- Closes the lower end of a drill's quill and holds the seal that protects the main bearing.
- All heights are above the spindle's nose face.
- Quill: 92 mm outside, its end face at 24 mm, with an M84 × 1.5 thread inside from 24 to 35 mm. The bearing's outer ring, 80 mm wide, starts at 35 mm and must not be pressed.
- Spindle: a 68 mm collar up to 14 mm, then 58 mm. It turns at up to 2,050 rpm.
- Shaft seal: 58 × 72 × 8 mm, at 25 to 33 mm.
- The part is screwed in with the spindle already in the quill, and comes out downward together with it.
- No working load beyond the seal's press fit, but coolant and hot chips strike it from below.
- Quantity: 300 a year.

The seal needs a firm, round seat in a stream of chips, so I turn the cap from C45.

Its flange, 95 mm wide and 9 mm thick, seats on the quill's end face. The threaded part ends at 34.8 mm, 0.2 mm short of the bearing's ring; if it touched the ring first, the flange would not seat. A 2 mm groove behind the flange lets the thread run out.

The seal is pressed into a 72 mm bore from the bearing's side, against a shoulder at 25 mm. Below that shoulder the bore is 60 mm, 1 mm clear of the spindle all round. The cap's lower face stands 1 mm above the spindle's collar. Chips therefore meet two narrow gaps before the seal's lip.

A sharp mouth on the 72 mm bore can shave the seal's rubber as it is pressed in. The mouth therefore has a lead-in 1.5 mm long at 20° to the axis, which opens it to 73.1 mm; this ends at 33.3 mm, just clear of the seal.

Two 5 mm holes for a pin spanner lie on an 82 mm circle. That is outside the 68 mm collar, so a spanner reaches them past the spindle.

The part in build123d (millimetres):

```python
"""Nose cap."""

from math import cos, radians, sin
from build123d import *

CUT = Mode.SUBTRACT
RIGHT = (1, 0, 0)
BACK = (0, 1, 0)
UP = (0, 0, 1)
DOWN = (0, 0, -1)
HERE = Location()


def at(x, y, z, way=UP):
    """A place whose z axis points that way; its x axis is the machine's x, or y if it points sideways."""
    return Location(Plane((x, y, z), x_dir=BACK if way[0] else RIGHT, z_dir=way))


def polar(r, angle, centre=(0, 0)):
    return centre[0] + r * cos(radians(angle)), centre[1] + r * sin(radians(angle))


def circle_of(place, d, angles):
    return [place * Pos(*polar(d / 2, a)) for a in angles]


RELIEF = 2
QUILL_D = 92
QUILL_LOW = 24
NOSE_H = 14
NOSE_BEARING_Z = 35
NOSE_SEAL = (58, 72, 8)
NOSE_SEAL_Z = 25
SEAL_MOUTH = (73.1, NOSE_BEARING_Z - 1.7, NOSE_BEARING_Z - 0.2)  # the lead-in for the seal, at 20 degrees to the axis: widest diameter, and ends
NOSE_THREAD = (84, QUILL_LOW, NOSE_BEARING_Z)
SPANNER_HOLES = circle_of(at(0, 0, NOSE_H + 1, DOWN), 82, (0, 180))


def listed(places):
    return [places] if isinstance(places, Location) else list(places)


def outline(points, r=0):
    """A polygon as a sketch; a third number rounds that corner, r all the others."""
    if sum(a[0] * b[1] - a[1] * b[0] for a, b in zip(points, [*points[1:], points[0]])) < 0:
        points = points[::-1]
    with BuildSketch() as sketch:
        Polygon(*[p[:2] for p in points], align=None)
        for p in points:
            if radius := p[2] if len(p) > 2 else r:
                fillet(sketch.vertices().sort_by_distance((*p[:2], 0))[0], radius)
    return sketch.sketch


def spun(points, places=HERE, mode=Mode.ADD):
    """Revolves a section of (radius, z) corners about the z axis of each place."""
    with BuildPart() as tool:
        revolve(Plane.XZ * outline(points), Axis.Z)
    add([p * tool.part for p in listed(places)], mode=mode)


def disc(d, z0, z1, places=HERE, mode=Mode.ADD):
    with Locations(*[p * Pos(0, 0, (z0 + z1) / 2) for p in listed(places)]):
        Cylinder(d / 2, abs(z1 - z0), mode=mode)


def bore(d, z0, z1, places=HERE):
    disc(d, z0, z1, places, CUT)


def drilled(d, depth, places=HERE, start=0):
    """A blind hole down the z axis of each place, which ends in the drill's point."""
    spun([(0, start), (d / 2, start), (d / 2, -depth), (0, -depth - 0.3 * d)], places, CUT)


def turned(z0, steps, places=HERE, edge=0.5):
    """A stepped round from z0: each step is a diameter and the z at which it ends. Both ends are chamfered."""
    points, z = [], z0
    for d, end in steps:
        points += [(d / 2, z), (d / 2, end)]
        z = end
    first, last = points[0][0], points[-1][0]
    spun([(0, z0), (first - edge, z0), (first, z0 + edge), *points[1:-1], (last, z - edge), (last - edge, z), (0, z)], places)


with BuildPart() as part:
    turned(NOSE_H + 1, [(QUILL_D + 3, QUILL_LOW), (81.6, QUILL_LOW + RELIEF), (NOSE_THREAD[0], NOSE_BEARING_Z - 0.2)], edge=1)
    bore(NOSE_SEAL[0] + 2, NOSE_H, NOSE_BEARING_Z)
    bore(NOSE_SEAL[1], NOSE_SEAL_Z, NOSE_BEARING_Z)
    mouth, low, high = SEAL_MOUTH
    spun([(0, low), (NOSE_SEAL[1] / 2, low), (mouth / 2, high), (0, high)], mode=CUT)
    drilled(5, 5, SPANNER_HOLES)

result = part.part
```
